- Wheel-side half of the right gearcase in a floor robot; it closes the gears in and holds the axle's outer bearing.
- Datum: axle line at the joint face. Positions are (back, up); depths run toward the wheel.
- Bearing: bush 6 x 9 x 6. The wheel's hub begins at depth 16.2.
- Axle gear: tip radius 18.35, depth 1.7 to 6.7. It needs an end stop.
- Gear pins, 2 mm, ending at depth 9: (19.7, 7.2), with its gear ending at 7.2, and (34.7, 7.2), with its gear ending at 1.2.
- Case pivot: 4 mm pin at (48, -5.5); a fixed lug begins at depth 9.3.
- Inner half: 1.7 mm screw pilots at (22, -11.5), (46, 21.5) and (2, 24).
- The robot's body rests on this half 6.5 above the axle, at depth 12.9 to 15.3.
- Loads: 9.3 N from the body, 15 N on the bush.
- Greased inside, dusty outside. 100,000 a year.

Everything here hangs on holding three shafts in line while staying thin. An ABS moulding does it, as a tray 9 deep with 1.6 walls. Its inside ends at depth 7.4, which leaves the longest gear 0.2. The round part has a radius of 21 outside, so the axle gear clears the wall by 0.9.

The bush sits in a boss of 13 diameter that reaches depth 15.3. The body rests on this boss, directly over the bush, so its load passes straight into the bush. The seat is 8.96, a light press of 0.04. A shoulder inside and the hub outside keep the bush in.

A low ring of 10 diameter stops the axle gear after 0.2 of play and keeps its web at least 0.5 off the wall.

The pin holes are blind, in small outside bosses that keep the grease in. A post from the floor takes up the space beyond the short gear.

CAD program (CadQuery, mm):

```python
"""Right outer case, made as the left one and mirrored.

x runs back and y up. The axle line is at (38, 32.5) and the joint face at z = -81; depth runs from there toward -z.
"""

from math import acos, atan2, cos, degrees, hypot, radians, sin, tan
import cadquery as cq


def step(start, length, angle):
    return start[0] + length * cos(radians(angle)), start[1] + length * sin(radians(angle))


DRAFT, RIB_DRAFT, LAND = 1, 0.6, 2.8
THIN = 1.6
THIN_COVE = 0.8
SMALL_CLEAR = 2.5
MODULE = 0.5
PINION_TEETH = 12
GEAR_TEETH = 48
AXLE_TEETH = 72
PIN_D = 2
BUSH_L = 6
BUSH_SEAT = 8.96
WHEEL_D = 65
AXLE = (38, WHEEL_D / 2)
ARCH_X = 96.3
CASE_SEAM = 81
CASE_OUT = 90
CASE_R = 21
AXLE_BOSS_D = 13
CASE_EDGE = 1.2
SECOND = step(AXLE, MODULE * (AXLE_TEETH + PINION_TEETH) / 2, 20)
FIRST = step(SECOND, MODULE * (GEAR_TEETH + PINION_TEETH) / 2, 0)
MOTOR = step(FIRST, MODULE * (GEAR_TEETH + PINION_TEETH) / 2, 120)
FIRST_X = 74.2
AXLE_GEAR_X = 82.7
FIRST_L = 8
AXLE_GEAR_W = 5
GEAR_HUB_D = 10
THRUST_X = AXLE_GEAR_X + AXLE_GEAR_W + 0.2  # face of the ring that stops the axle gear 0.5 off the wall, after 0.2 of play
CASE_SCREWS = [(60, 21), (84, 54), (40, 56.5)]
PIVOT = (86, 27)
PIVOT_D = 4
COIL_R = 4.25
COIL_WIRE = 1.3
LEG_Z = PIVOT[1] - COIL_R - COIL_WIRE / 2
PEG_D = 5.2
PEG = (73, LEG_Z - PEG_D / 2)
AXLE_D = 5.96


def belt(circles, z):
    """The outline at height z of a belt round circles (x, y, r), given anticlockwise."""
    pairs = list(zip(circles, circles[1:] + circles[:1]))
    normal = [degrees(atan2(b[1] - a[1], b[0] - a[0]) - acos((a[2] - b[2]) / hypot(b[0] - a[0], b[1] - a[1]))) for a, b in pairs]
    outline = cq.Workplane("XY", origin=(0, 0, z)).moveTo(*step(circles[0], circles[0][2], normal[-1]))
    for k, (a, b) in enumerate(pairs):
        wrap = (normal[k] - normal[k - 1]) % 360
        outline = (
            outline
            .threePointArc(step(a, a[2], normal[k] - wrap / 2), step(a, a[2], normal[k]))
            .lineTo(*step(b, b[2], normal[k]))
        )
    return outline.close()


def discs(d, points, z0, z1, draft=0):
    """Round pegs of diameter d at height z0, drawn up or down to z1, and narrower there by the draft."""
    r, height = d / 2, abs(z1 - z0)
    base, way = cq.Vector(0, 0, z0), cq.Vector(0, 0, 1 if z1 > z0 else -1)
    if draft:
        solid = cq.Solid.makeCone(r, r - height * tan(radians(draft)), height, base, way)
    else:
        solid = cq.Solid.makeCylinder(r, height, base, way)
    return cq.Workplane("XY").pushPoints(points).eachpoint(lambda loc: solid.moved(loc))


def bore(d, points, mouth, end, length=LAND):
    """A bore that fits on a land at its far end, and is drafted from there to its mouth."""
    land = end + (length if mouth > end else -length)
    wide = d + 2 * abs(land - mouth) * tan(radians(RIB_DRAFT))
    return discs(wide, points, mouth, land, RIB_DRAFT).add(discs(d, points, land, end))


def case_half():
    """A tray from the seam to its face, with posts for screws and pivot."""
    def outline(inset):
        corners = [(40, 30, 8), (*CASE_SCREWS[0], 3), (*PEG, 3), (*PIVOT, 5), (*CASE_SCREWS[1], 3), (*MOTOR, 14.5), (*CASE_SCREWS[2], 3)]
        return belt([(y, z, r - inset) for y, z, r in corners], CASE_SEAM)

    floor = CASE_OUT - THIN
    dome = discs(2 * CASE_R, [AXLE], CASE_SEAM, CASE_OUT, DRAFT).edges(">Z").fillet(CASE_EDGE)
    half = outline(0).extrude(CASE_OUT - CASE_SEAM, taper=DRAFT).union(dome)

    posts = discs(6, CASE_SCREWS, floor, CASE_SEAM, RIB_DRAFT).add(discs(8.6, [PIVOT], floor, CASE_SEAM, RIB_DRAFT))
    chambers = (
        outline(THIN)
        .extrude(floor - CASE_SEAM, taper=DRAFT)
        .union(discs(2 * (CASE_R - THIN), [AXLE], CASE_SEAM, floor, DRAFT))
        .cut(posts)
    )

    def coved(edge):
        """Edges round the floor, and those where a post runs into the wall."""
        middle = edge.Center()
        if abs(middle.z - floor) < 0.001:
            return True
        by_post = any(hypot(middle.x - x, middle.y - y) < 4.5 for x, y in [*CASE_SCREWS, PIVOT])
        return by_post and middle.z > CASE_SEAM + 1 and edge.geomType() != "LINE"

    return half.cut(chambers.edges().filter(coved).fillet(THIN_COVE))


def make_left_outer_case():
    return (
        case_half()
        .union(discs(AXLE_BOSS_D, [AXLE], CASE_OUT, ARCH_X, RIB_DRAFT))
        .union(discs(5, [FIRST], CASE_OUT - THIN, FIRST_X + FIRST_L + 0.2, RIB_DRAFT))
        .union(discs(GEAR_HUB_D, [AXLE], CASE_OUT - THIN, THRUST_X))
        .cut(bore(BUSH_SEAT, [AXLE], ARCH_X, ARCH_X - BUSH_L))
        .union(discs(4.4, [FIRST, SECOND], CASE_OUT, CASE_OUT + 1.4))
        .cut(bore(PIN_D + 0.05, [FIRST, SECOND], CASE_SEAM, CASE_OUT + 0.2))
        .cut(discs(AXLE_D + 0.8, [AXLE], ARCH_X - BUSH_L, THRUST_X, 3))
        .cut(discs(PIVOT_D + 0.38, [PIVOT], CASE_SEAM, CASE_OUT, RIB_DRAFT))
        .cut(discs(SMALL_CLEAR + 0.1, CASE_SCREWS, CASE_SEAM, CASE_OUT, RIB_DRAFT))
    )


result = make_left_outer_case().mirror("XY")
```
